Needed: the fixed ring of a ball bearing that swivels in its housing. Sizes are from the shaft axis and the ball plane.

- Ten 12.7 mm balls run inside it on a 70 mm circle, with 0.03 mm of play across both rings. Their cage is 76.2 mm across.
- The housing's seat is an 89.99 mm sphere, 22 mm wide. The ring tilts in it by 3 degrees.
- Grease arrives in a 4 mm wide groove of the seat, centred 6.5 mm in front.
- The seat's back half has two opposite slots, 29 mm wide and 46.5 mm in radius. The ring enters through them edgewise, and they may serve to stop it creeping round.
- On each side a sheet seal, 81.4 mm across, rests 9.5 mm from the plane. Its edge is then rolled outward at 45 degrees to 82.7 mm, with its end 10.6 to 10.9 mm from the plane. It must hold against 1 bar.
- Shocks of 23.2 kN radial and 4.6 kN thrust; 60,000 a year.

A hard raceway and a ground sphere call for 100Cr6. I turn it from tube, drill it while soft, then harden, grind and hone it.

The outside is a 90 mm sphere, 24 mm wide, which leaves 2.5 mm each side in the loading slots. The raceway's radius is 6.6 mm, 0.52 of the ball, and 3.6 mm of steel stands behind it.

A 2.5 mm groove round the outside collects the grease at any angle of the ring. At 3 degrees it shifts 2.3 mm and is still covered by 0.9 mm of seat. From it a 2 mm hole slants away from the raceway and leaves 1.2 mm of steel beside it.

For creep I add a hole for a 2.5 mm spring pin, 6.5 mm behind the plane, where the pin stands in a slot.

Each seal drops into an 81.6 mm bore. The groove behind it is 82.8 mm across, with a 45 degree flank that meets the rolled edge squarely.

The model, in FreeCAD:

```python
"""Outer ring."""

import math

import FreeCAD as App
import Part
from FreeCAD import Vector

SPHERE_D = 90
GREASE_Z = 6.5  # the grease grooves of seat and ring, from the ball plane toward the front, which is +z
PORT_ANGLE = 46.5
OUTER_W, OUTER_CHAMFER, SEAL_SEAT_D, SEAL_LEAD = 24, 0.4, 81.6, 0.2
OUTER_BORE, SEAL_SEAT_Z = 78, 9.5
SEAL_GROOVE_D, SEAL_GROOVE_W = 82.8, 1.1  # the seal case is rolled into it
SEAL_FLANK = (SEAL_GROOVE_D - SEAL_SEAT_D) / 2  # the groove's outer flank slopes at 45 degrees
RING_GROOVE_W, RING_GROOVE_D = 2.5, 87.4
GREASE_HOLE, GREASE_SLANT = 2, 9  # the hole slants away from the raceway
BALL_D = 12.7
PITCH_D = 70
RACE_R, RADIAL_PLAY = 6.6, 0.03
RACE_OFFSET = RACE_R - BALL_D / 2 - RADIAL_PLAY / 4
OUTER_RACE = PITCH_D / 2 - RACE_OFFSET
PIN_D = 2.5
PIN_L = 4
PIN_Z, PIN_ANGLE, PIN_FOOT = -6.5, 6, 41.6  # it stands in a loading slot


def radial(angle, radius, z, slant=0):
    """A place on the ring whose own z points away from the shaft, tipped toward the back by slant."""
    turn = App.Placement(Vector(0, 0, 0), App.Rotation(Vector(0, 0, 1), angle))
    return turn * App.Placement(Vector(radius, 0, z), App.Rotation(Vector(0, 1, 0), 90 + slant))


def on_sphere(z):
    """The point of the section's outer arc at height z."""
    return Vector(math.sqrt((SPHERE_D / 2) ** 2 - z ** 2), 0, z)


GREASE_WAY = radial(90 + PORT_ANGLE, RING_GROOVE_D / 2, GREASE_Z, GREASE_SLANT)

seat, groove, flank, face = SEAL_SEAT_D / 2, SEAL_GROOVE_D / 2, SEAL_SEAT_Z + SEAL_GROOVE_W, OUTER_W / 2
bore = OUTER_BORE / 2
race_z = math.sqrt(RACE_R ** 2 - (bore - OUTER_RACE) ** 2)
chamfer_z = SPHERE_D / 2 * math.sin(math.asin(face / (SPHERE_D / 2)) - OUTER_CHAMFER / (SPHERE_D / 2))

# one end of the section, from the raceway to the outer sphere
upper = [
    Vector(bore, 0, race_z),
    Vector(bore, 0, SEAL_SEAT_Z),
    Vector(groove, 0, SEAL_SEAT_Z),
    Vector(groove, 0, flank),
    Vector(seat, 0, flank + SEAL_FLANK),
    Vector(seat, 0, face - SEAL_LEAD),
    Vector(seat + SEAL_LEAD, 0, face),
    Vector(on_sphere(face).x - OUTER_CHAMFER, 0, face),
    on_sphere(chamfer_z),
]
lower = [Vector(p.x, 0, -p.z) for p in reversed(upper)]

groove_top, groove_bottom = GREASE_Z + RING_GROOVE_W / 2, GREASE_Z - RING_GROOVE_W / 2
ring_groove = [
    on_sphere(groove_top),
    Vector(RING_GROOVE_D / 2, 0, groove_top),
    Vector(RING_GROOVE_D / 2, 0, groove_bottom),
    on_sphere(groove_bottom),
]

edges = Part.makePolygon(upper).Edges
edges.append(Part.Arc(upper[-1], on_sphere((chamfer_z + groove_top) / 2), ring_groove[0]).toShape())
edges += Part.makePolygon(ring_groove).Edges
edges.append(Part.Arc(ring_groove[-1], on_sphere(0), lower[0]).toShape())
edges += Part.makePolygon(lower).Edges
edges.append(Part.Arc(lower[-1], Vector(OUTER_RACE + RACE_R, 0, 0), upper[0]).toShape())
section = Part.Face(Part.Wire(edges))
ring = section.revolve(Vector(0, 0, 0), Vector(0, 0, 1), 360)

grease_hole = Part.makeCylinder(GREASE_HOLE / 2, 2 * BALL_D, Vector(0, 0, -BALL_D))
ring = ring.cut(grease_hole.transformed(GREASE_WAY.toMatrix()))

pin_hole = Part.makeCylinder(PIN_D / 2, PIN_L)
ring = ring.cut(pin_hole.transformed(radial(PIN_ANGLE, PIN_FOOT, PIN_Z).toMatrix()))

result = ring.removeSplitter()
Part.show(result)
```
